Welding hoses screw to the underside of a flow valve, whose own end has the wrong thread. This piece joins the two and stays on the valve.

1. Valve end, pointing down: male taper R 1/4. It enters 9.3 to 10.7 mm, at 25 N m with sealant. Its shoulder is 12.5 mm above its lower end, which is the datum.
2. Hose, from below: a male 5/8-18 UNF right-hand nut that needs at least 6 mm of thread. It presses a rounded nipple nose, 10 to 12.6 mm across, against a seat in this piece.
3. The hose nut is tightened to 15 N m, again and again, and must not turn this piece on the valve.
4. Gas: argon or CO2, 3.5 bar, 8 bar in a fault. The passage is at least 5 mm.
5. Workshop use, with a hose dragging on it.
6. Make 50,000 a year.

Two female threads meet back to back, with the hose's seat as a web between them. The upper one has 11 mm of full Rp 1/4 thread in a 12.5 mm deep hole, so the deepest fitting doesn't bottom. The lower one has 7 mm of UNF thread, then a run-out. With the web this makes 24.5 mm, of which 14.5 hang below the valve's end.

The seat is a 70 degree cone, from 11 to 8 mm, which centres a rounded nose of any size in the range. At 15 N m the nut pushes with about 15,000/(0.2 × 15.9) = 4.7 kN. The smallest nose first touches a circle of 10 × cos 35° = 8.2 mm, where the cone takes 2 mm of the web. A 2.9 mm web would keep only 0.9 mm there and shear with 4700/(π × 8.2 × 0.9) = 203 MPa, past the 180 MPa or so at which half-hard C360 brass yields in shear. So the web is 3.4 mm thick: 1.4 mm are left, and shear with 4700/(π × 8.2 × 1.4) = 130 MPa.

A 19 mm hexagon, 5.4 mm high, takes a second spanner, so the hose nut's torque never reaches the taper joint. Hexagon bar supplies it. The ends are turned to 18.4 mm, which leaves 1.3 mm of wall outside the hose thread.

CAD program (CadQuery, mm):

```python
"""Outlet adaptor, upright as fitted: z = 0 is its hose end, and the valve's lower end comes to z = 14.5."""

from math import cos, pi, radians, tan
import cadquery as cq

UNF_D, UNF_CORE = 15.875, 14.5  # CGA 032 hose outlet: 5/8-18 UNF, right hand
PIPE4_D, PIPE4_CORE = 13.16, 11.6  # R 1/4, at the gauge plane
PIPE4_L = 11  # R 1/4: the full thread that ISO 7-1 makes room for

ADAPTOR_L, ADAPTOR_HEX = 24.5, (10, 15.4)
ADAPTOR_D = 18.4
ADAPTOR_AF = 19
HOSE_DEEP, HOSE_CONE, HOSE_ANGLE = 8.6, 11, 70  # the hose nipple's nose bears on the cone, clear of its edge
ADAPTOR_WEB, ADAPTOR_BORE = 3.4, 8  # the cone leaves 1.4 of the web where the smallest nose bears

# The hexagon is chamfered at 30 degrees on both sides
HEX_CORNER = ADAPTOR_AF / cos(pi / 6)
HEX_LEAD = (HEX_CORNER - (ADAPTOR_AF - 0.4)) / 2 * tan(pi / 6)

# Outlines: points (radius, z)
ADAPTOR_OUTSIDE = [
    (0, 0),
    (ADAPTOR_D / 2 - 0.4, 0),
    (ADAPTOR_D / 2, 0.4),
    (ADAPTOR_D / 2, ADAPTOR_HEX[0]),
    (HEX_CORNER / 2, ADAPTOR_HEX[0] + HEX_LEAD),
    (HEX_CORNER / 2, ADAPTOR_HEX[1] - HEX_LEAD),
    (ADAPTOR_D / 2, ADAPTOR_HEX[1]),
    (ADAPTOR_D / 2, ADAPTOR_L - 0.7),
    (ADAPTOR_D / 2 - 0.7, ADAPTOR_L),
    (0, ADAPTOR_L),
]
CONE_END = HOSE_DEEP + (HOSE_CONE - ADAPTOR_BORE) / 2 / tan(radians(HOSE_ANGLE / 2))
ADAPTOR_LOWER_BORE = [
    (0, 0),
    (UNF_CORE / 2 + 0.9, 0),
    (UNF_CORE / 2, 0.9),
    (UNF_CORE / 2, HOSE_DEEP),
    (HOSE_CONE / 2, HOSE_DEEP),
    (ADAPTOR_BORE / 2, CONE_END),
    (0, CONE_END),
]
ADAPTOR_UPPER_BORE = [
    (0, HOSE_DEEP + ADAPTOR_WEB),
    (PIPE4_CORE / 2, HOSE_DEEP + ADAPTOR_WEB),
    (PIPE4_CORE / 2, ADAPTOR_L - 1),
    (PIPE4_CORE / 2 + 1, ADAPTOR_L),
    (0, ADAPTOR_L),
]


def turn(points):
    """Revolves an outline about the z axis."""
    return cq.Workplane("XZ").polyline(points).close().revolve(360, (0, 0, 0), (0, 1, 0))


def hole(d, start, end):
    """The cylinder of a hole along the axis."""
    return cq.Workplane("XY", origin=(0, 0, start)).circle(d / 2).extrude(end - start)


# Trimmed to a hexagon, corners on x
flats = cq.Workplane("XY").polygon(6, HEX_CORNER).extrude(ADAPTOR_L)

adaptor = (
    turn(ADAPTOR_OUTSIDE)
    .intersect(flats)
    .cut(hole(ADAPTOR_BORE, 0, ADAPTOR_L))
    .cut(turn(ADAPTOR_LOWER_BORE))
    .cut(turn(ADAPTOR_UPPER_BORE))
    .cut(hole(UNF_D, 0, HOSE_DEEP - 1.6))
    .cut(hole(PIPE4_D, ADAPTOR_L - PIPE4_L, ADAPTOR_L))
)

result = adaptor
```
